- The fixed core of a drone's outer-rotor motor: it carries the stator and both bearings.
- Datum: rotor axis; z up, with the mounting face at z 24.
- Mount below: 34.4 mm opening, four M5 screws from underneath on a 52 mm circle at 45°, reaching up to z 32.
- Stator: 68 mm bore, z 28 to 38, bonded on.
- Bearings: 15 × 28 × 7 mm, at z 20 to 27 and 33 to 40. A wave spring, 1.2 mm high as fitted, lies under the upper one.
- The shaft pulls the lower bearing upward with up to 140 N.
- Torque: 5.9 N m peak.
- Air and three 3.5 mm leads must pass from below, through the mount's four 9 × 15 mm windows, centred 25 mm from the axis at 0°, 90°, 180° and 270°. The leads share one window, in a grommet made for a 10 × 16 mm hole in this part.
- The rotating hub begins at z 41.5. Two screw bosses that turn with it, 18 to 26 mm from the axis, reach down to z 39.
- Hot winding, rain, dust. Quantity 32,000 a year.

Heat from the winding and close bearing fits both point to aluminium. A380 is die-cast to shape, and only the seats are turned.

The lift pushes the lower bearing up, so it goes in from below against a shoulder at z 27, and the load runs into solid metal. Its seat is 27.98 mm, a tight fit when cold. Aluminium outgrows steel by about 0.00001 per kelvin, so 70 K of warming takes up the 0.02 mm (28 × 0.00001 × 70); locking compound therefore holds the ring as well. The upper seat is 28.02 mm, so that bearing can slide on its spring, whose ledge is at z 31.8. The same inner collar, with a bore of about 24 mm, forms shoulder and ledge.

The bearing sleeve reaches down to z 20 through the mount's opening, which keeps the motor low. A 3 mm floor joins it to the stator's ring, turned to 67.96 mm with a step at z 28 that sets the stator's height.

Bosses up to z 34 give each M5 screw 8 mm of thread. Peak torque puts only 5.9 / (4 × 0.026) = 57 N on each. Four 10 × 16 mm windows in the floor pass air and leads.

The model, in build123d:

```python
"""Motor base."""

import math
from functools import cache
from build123d import *

POD_TOP = 24
STATOR_BORE = 68
STATOR_Z = 28
STATOR_STACK = 10
BEARING, BEARING_Z, BEARING_SPRING = (15, 28, 7), (20, 33), 1.2  # sealed 6902 with C3 play
BASE_D = 71
MOTOR_BOLT_CIRCLE = 52
BASE_WINDOW, BASE_WINDOW_X, BASE_FLOOR = (10, 16, 3), 24.4, 3
BEARING_SEAT = 27.98
FLOATING_SEAT = 28.02
ADD = Mode.ADD
CUT = Mode.SUBTRACT
TOOL = Mode.PRIVATE


def slope(degrees):
    return math.tan(math.radians(degrees))


def spun(point, degrees):
    return tuple(Vector(*point).rotate(Axis.Z, degrees))[:2]


def ring_of(count, diameter, first=0):
    return [spun((diameter / 2, 0), first + 360 * k / count) for k in range(count)]


def oblong(width, height, radius=0, at=(0, 0)):
    return [(at[0] + i * width / 2, at[1] + j * height / 2, radius) for i, j in ((-1, -1), (1, -1), (1, 1), (-1, 1))]


def outline(corners):
    """A face through corners (x, y) or (x, y, radius)."""
    if sum(a[0] * b[1] - a[1] * b[0] for a, b in zip(corners, corners[1:] + corners)) < 0:
        corners = corners[::-1]
    with BuildSketch(mode=TOOL) as sketch:
        Polygon(*[c[:2] for c in corners], align=None)
        for corner in corners:
            if corner[2:] and corner[2]:
                fillet(sketch.vertices().sort_by_distance((*corner[:2], 0))[0], corner[2])
    return sketch.sketch.face()


def placed(solids, mode, on):
    solids = [solid.moved(on.location) for solid in solids]
    if mode != TOOL:
        add(solids, mode=mode)
    return solids


def pad(corners, start, end, draft=0, mode=ADD, on=Plane.XY):
    """An outline extruded from one height to another, narrowing by its draft."""
    solid = extrude(outline(corners), abs(end - start), dir=(0, 0, 1), taper=draft, mode=TOOL).solid()
    return placed([(solid if end > start else solid.mirror(Plane.XY)).moved(Pos(0, 0, start))], mode, on)[0]


def posts(places, diameter, start, end, draft=0, mode=ADD, on=Plane.XY):
    """Round bosses, narrowing by their draft."""
    length, planes = abs(end - start), [Plane((*at, start), x_dir=(0.6, 0.8, 0), z_dir=(0, 0, end - start)) for at in places]
    tip = diameter / 2 - length * slope(draft)
    return placed([Solid.make_cone(diameter / 2, tip, length, p) if draft else Solid.make_cylinder(tip, length, p) for p in planes], mode, on)


def holes(places, diameter, start, end, draft=0, on=Plane.XY):
    posts(places, diameter, start, end, draft, CUT, on)


def turned(profile, mode=ADD, places=((0, 0),), on=Plane.XY):
    """A profile of (radius, height) revolved about z."""
    solid = revolve(Plane.XZ * outline(profile), Axis.Z, mode=TOOL).solid().rotate(Axis.Z, 20)
    return placed([solid.moved(Pos(*at)) for at in places], mode, on)[0]


MOTOR_FEET = ring_of(4, MOTOR_BOLT_CIRCLE, 45)
SPRING_SEAT = BEARING_Z[1] - BEARING_SPRING


@cache
def base_casting():
    low, high, seat, bore = BEARING_Z[0], BEARING_Z[1] + BEARING[2], STATOR_BORE / 2, BEARING[1] / 2
    top, floor = STATOR_Z + STATOR_STACK, POD_TOP + BASE_FLOOR
    with BuildPart() as base:
        turned([(bore - 0.4, low), (16.8, low), (17, POD_TOP), (seat + 2, POD_TOP), (seat + 1.8, STATOR_Z + 0.4), (seat + 0.7, STATOR_Z + 0.4), (seat + 0.4, top), (seat - 2.4, top),
                (seat - 3, floor, 1), (17.4, floor, 1), (16.8, high), (bore - 0.4, high), (bore - 0.8, SPRING_SEAT + 0.4), (bore - 1.8, SPRING_SEAT + 0.4),
                (bore - 2.2, low + BEARING[2] - 0.4), (bore - 0.8, low + BEARING[2] - 0.4)])
        posts(MOTOR_FEET, 11.6, floor - 1, floor + 7, 3)
        holes(MOTOR_FEET, 3.9, floor + 7, POD_TOP, 2.5)
        for angle in range(0, 360, 90):
            pad(oblong(*BASE_WINDOW, (BASE_WINDOW_X, 0)), floor + 1, POD_TOP, 4, CUT, Plane.XY.rotated((0, 0, angle)))
    return base.part


low, high, seat, bore, top = BEARING_Z[0], BEARING_Z[1] + BEARING[2], STATOR_BORE / 2 - 0.02, BEARING_SEAT / 2, STATOR_Z + STATOR_STACK
with BuildPart() as base:
    add(base_casting())
    turned([(seat, STATOR_Z), (BASE_D / 2, STATOR_Z), (BASE_D / 2, low), (seat + 4, low), (seat + 4, top), (seat - 0.5, top), (seat, top - 0.5)], CUT)
    turned([(0, low), (bore + 0.5, low), (bore, low + 0.5), (bore, low + BEARING[2]), (0, low + BEARING[2])], CUT)
    turned([(0, high), (FLOATING_SEAT / 2 + 0.5, high), (FLOATING_SEAT / 2, high - 0.5), (FLOATING_SEAT / 2, SPRING_SEAT), (0, SPRING_SEAT)], CUT)
    holes(MOTOR_FEET, 5, POD_TOP, top)

result = base.part
```
